- Outer half of a small rope clutch behind the calf. It carries the rear bearings of a pulley and a pawl.
- Datum: the base plate's mounting bolt; X right, Y up, Z outward from the plate's calf side, mm.
- Plate: outer face at Z 3.04; M3 holes at (-6, -13) and (-11.5, -62), each with a 6.1 seat, 1 deep.
- Bearings 13 × 4 at (18.5, -36) and (-7, -48.5), Z 21 to 25; up to 500 N on the second.
- Pulley: radius 21.5 up to Z 12.5; its rope must stay in the groove. Its arm, from Z 10.1, and the screw on it sweep to radius 28.5 and Z 19.6; the arm's middle turns from -109 to 163 degrees, anticlockwise from X, so never over the pawl.
- Ratchet, radius 12, up to Z 17.44 and pawl up to 17.66; both must stay on their seats.
- A servo bracket is held by M3 screws at (-17.4, -28.5) and (3.4, -28.5).
- A return spring's 5 mm eye sits at (-5, -70), Z 16.25.
- The pawl's lift needs an adjustable stop at 10 degrees.
- Four a year.

So many small jobs at different heights suit one printed piece; I use sintered PA12. A deck from Z 20 to 26.5 clears the arm's screw by 0.4 mm and joins everything.

Two legs reach down to the plate. Nylon creeps under a tight screw, so each leg is bored 5.97 mm for a steel spacer that stands in the plate's seat and takes the clamping. Those bores and the bearing seats, 12.97 mm for a push fit, are milled in one set-up, because the shafts must line up with the plate. The bearings enter from below against a 1.5 mm lip. The worst seat sees 500 N over 13 × 4 mm, about 10 MPa.

A ledge at Z 18.1 leaves the ratchet 0.7 mm and the pawl 0.4 mm, so neither can climb off. The upper leg is hollowed to 0.5 mm from the pulley's rim and keeps the 2 mm rope in. A peg holds the return spring, a thin guard keeps it off the ratchet, and a side boss takes a long stop screw.

The part in CadQuery (millimetres):

```python
"""Housing."""

from math import asin, atan2, cos, degrees, hypot, radians, sin
import cadquery as cq

PLATE = 3.04
ROPE_R, ROPE_Z, FLANGE_R, GROOVE_MOUTH = 18.5, 8, 21.5, 4.2
PULLEY_AT, PAWL_AT, POST_AT, TOP_SCREW_AT = (ROPE_R, -36), (-7, -48.5), (-11.5, -62), (-6, -13)
PAWL_Z = 12.9
ARM_R = 25
ARM_W = 7
ARM_Z = ROPE_Z + GROOVE_MOUTH / 2
RIM_GAP = 0.5
TEETH, TOOTH_TIP, TOOTH_ROOT, TOOTH_TURN = 40, 12, 10.8, 165
PAWL_T, PAWL_HUB, PAWL_LIFT, PAWL_SLACK = 4.76, 5.6, 10, 3.3
BEARING_D = 13
BEARING_W = 4
HOUSING_SEAT = BEARING_D - 0.03
HOUSING_Z, HOUSING_FACE, REAR_BEARING_Z = 20, 26.5, 21
GUARD_R, GUARD_T, LEDGE_Z = 13.8, 1.2, 18.1
SPACER_D, SPACER_L, SPACER_SINK = 6, 23, 1  # steel spacers run through the housing's legs into seats in the base plate
SPACER_TOP = PLATE - SPACER_SINK + SPACER_L
SPACER_BORE = SPACER_D - 0.03
STOP_SCREW_L, STOP_BOSS = 25, (5, 12)
RETURN_AT = (-5, -70)
RETURN_Z = 16.25
RETURN_EYE = 5
BRACKET_SCREW_AT = [(PAWL_AT[0] + x, PAWL_AT[1] + 20) for x in (-10.4, 10.4)]


def polar(r, turn, about=(0, 0)):
    return (about[0] + r * cos(radians(turn)), about[1] + r * sin(radians(turn)))


def level(z):
    return cq.Workplane("XY", origin=(0, 0, z))


def belt(z, circles):
    """The outline, at height z, of a belt laid anticlockwise round circles (x, y, radius); a negative radius is a hollow."""
    runs = [degrees(atan2(b[1] - a[1], b[0] - a[0]) + asin((a[2] - b[2]) / hypot(b[0] - a[0], b[1] - a[1])))
            for a, b in zip(circles, circles[1:] + circles[:1])]
    outline = level(z)
    for k, (x, y, r) in enumerate(circles):
        wrap = (runs[k] - runs[k - 1]) % 360 - (360 if r < 0 else 0)
        start, mid, end = [polar(r, runs[k - 1] - 90 + wrap * f, (x, y)) for f in (0, 0.5, 1)]
        outline = outline.lineTo(*start) if k else outline.moveTo(*start)
        outline = outline.threePointArc(mid, end)
    return outline.close()


SPACERS = [TOP_SCREW_AT, POST_AT]


def pawl_back():
    """The arc of the pawl's back, about its shaft."""
    step = 360 / TEETH
    root = cq.Vector(*polar(TOOTH_ROOT, TOOTH_TURN, PULLEY_AT))
    crest = cq.Vector(*polar(TOOTH_TIP, TOOTH_TURN + step, PULLEY_AT))
    tip = root + (crest - root) * (PAWL_SLACK / step) - cq.Vector(*PAWL_AT)
    shoulder = tip + cq.Vector(*polar(2.4, TOOTH_TURN + PAWL_SLACK + 3))
    return cq.Edge.makeTangentArc(cq.Vector(-PAWL_HUB, 0, 0), cq.Vector(0, 1, 0), shoulder)


def stop_screw_place():
    """At the tip of the screw that the lifted pawl meets, with Z along the screw toward its head."""
    back = pawl_back().rotate(cq.Vector(0, 0, 0), cq.Vector(0, 0, 1), PAWL_LIFT)
    at, way = back.positionAt(0.42), back.tangentAt(0.42)
    return cq.Plane(at + cq.Vector(*PAWL_AT, PAWL_Z + PAWL_T / 2), way, cq.Vector(-way.y, way.x, 0))


left_screw, stop = BRACKET_SCREW_AT[0], stop_screw_place()
middle, way = stop.toWorldCoords((0, 0, sum(STOP_BOSS) / 2)), stop.zDir

# the top block, whose foot keeps the rope in its groove
housing = (
    belt(PLATE, [(-9, -10.2, 2), (-9, -16.5, 2), (3, -20, 2), (6, -15, 2), (1, -10.2, 2)])
    .extrude(HOUSING_Z - PLATE)
    .cut(level(PLATE).moveTo(*PULLEY_AT).circle(FLANGE_R + RIM_GAP).extrude(HOUSING_Z))
)
# room for the pulley's arm
housing = housing.cut(
    level(ARM_Z - RIM_GAP).moveTo(*PULLEY_AT).circle(ARM_R + ARM_W / 2 + RIM_GAP).extrude(HOUSING_Z)
)

# the lower post and its rib
post = level(PLATE).moveTo(*POST_AT).circle(4.6).extrude(HOUSING_Z - PLATE)
rib = level(PLATE).moveTo(*polar(3, 115, POST_AT)).slot2D(7, 2, 115).extrude(HOUSING_Z - PLATE)
housing = housing.union(post.union(rib))

cover = (
    belt(HOUSING_Z, [(0.5, -13, 5.2), (*TOP_SCREW_AT, 5.2), (-15.5, -19.5, -4), (*left_screw, 4.2),
                     (*PAWL_AT, 15.5), (*POST_AT, 5.5), (*RETURN_AT, 3.5), (*PULLEY_AT, GUARD_R)])
    .extrude(HOUSING_FACE - HOUSING_Z)
    .edges(">Z").fillet(1)
)
housing = housing.union(cover)

# guard round the ratchet, on which the return spring rides
guard = (
    level(PAWL_Z).center(*PULLEY_AT)
    .circle(GUARD_R).circle(GUARD_R - GUARD_T)
    .extrude(HOUSING_Z - PAWL_Z)
    .cut(
        level(PAWL_Z).center(*PULLEY_AT)
        .polyline([(0, 0), polar(30, 125), (-30, 0), polar(30, 245)]).close()
        .extrude(HOUSING_Z - PAWL_Z)
    )
)
housing = housing.union(guard)

# keeps ratchet and pawl on their seats
housing = housing.union(belt(LEDGE_Z, [(*PAWL_AT, 9), (*PULLEY_AT, GUARD_R)]).extrude(HOUSING_Z - LEDGE_Z))

# the return spring's peg
peg = (
    level(RETURN_Z - 0.5).moveTo(*RETURN_AT).circle(RETURN_EYE / 2).extrude(HOUSING_Z - RETURN_Z + 0.5)
    .union(level(RETURN_Z - 0.5).moveTo(*RETURN_AT).circle(RETURN_EYE / 2 + 0.8).extrude(-1.2))
)
housing = housing.union(peg)

# boss for the pawl's stop screw
boss = (
    cq.Workplane(cq.Plane((middle.x, middle.y, HOUSING_Z), way, (0, 0, 1)))
    .rect(STOP_BOSS[1] - STOP_BOSS[0], 7)
    .extrude(-8.5)
    .edges("|Z").fillet(1)
)
screw_boss = level(HOUSING_Z).moveTo(left_screw[0], left_screw[1] - 3).slot2D(13, 7, 90).extrude(-8.5)
housing = housing.union(boss.union(screw_boss))
housing = housing.cut(cq.Workplane(stop).circle(1.45).extrude(STOP_SCREW_L))
housing = housing.cut(cq.Workplane(stop).workplane(offset=STOP_BOSS[1] - 4).circle(1.75).extrude(STOP_SCREW_L))

# seats for bearings 695
seat_r, seat_h = HOUSING_SEAT / 2, REAR_BEARING_Z + BEARING_W - LEDGE_Z
for at in (PULLEY_AT, PAWL_AT):
    housing = housing.cut(
        cq.Workplane("XZ", origin=(*at, LEDGE_Z))
        .polyline([(0, 0), (seat_r + 0.5, 0), (seat_r, 0.5), (seat_r, seat_h), (0, seat_h)]).close()
        .revolve(360, (0, 0), (0, 1))
    )

housing = (
    housing.copyWorkplane(level(HOUSING_FACE))
    .pushPoints([PULLEY_AT, PAWL_AT]).hole(11)
    # a washer lies on each spacer's end and on the nylon round it
    .pushPoints(SPACERS).cboreHole(SPACER_BORE, 7.4, HOUSING_FACE - SPACER_TOP)
    # for M3 inserts
    .pushPoints(BRACKET_SCREW_AT).hole(4, 7.5)
)

result = housing
```
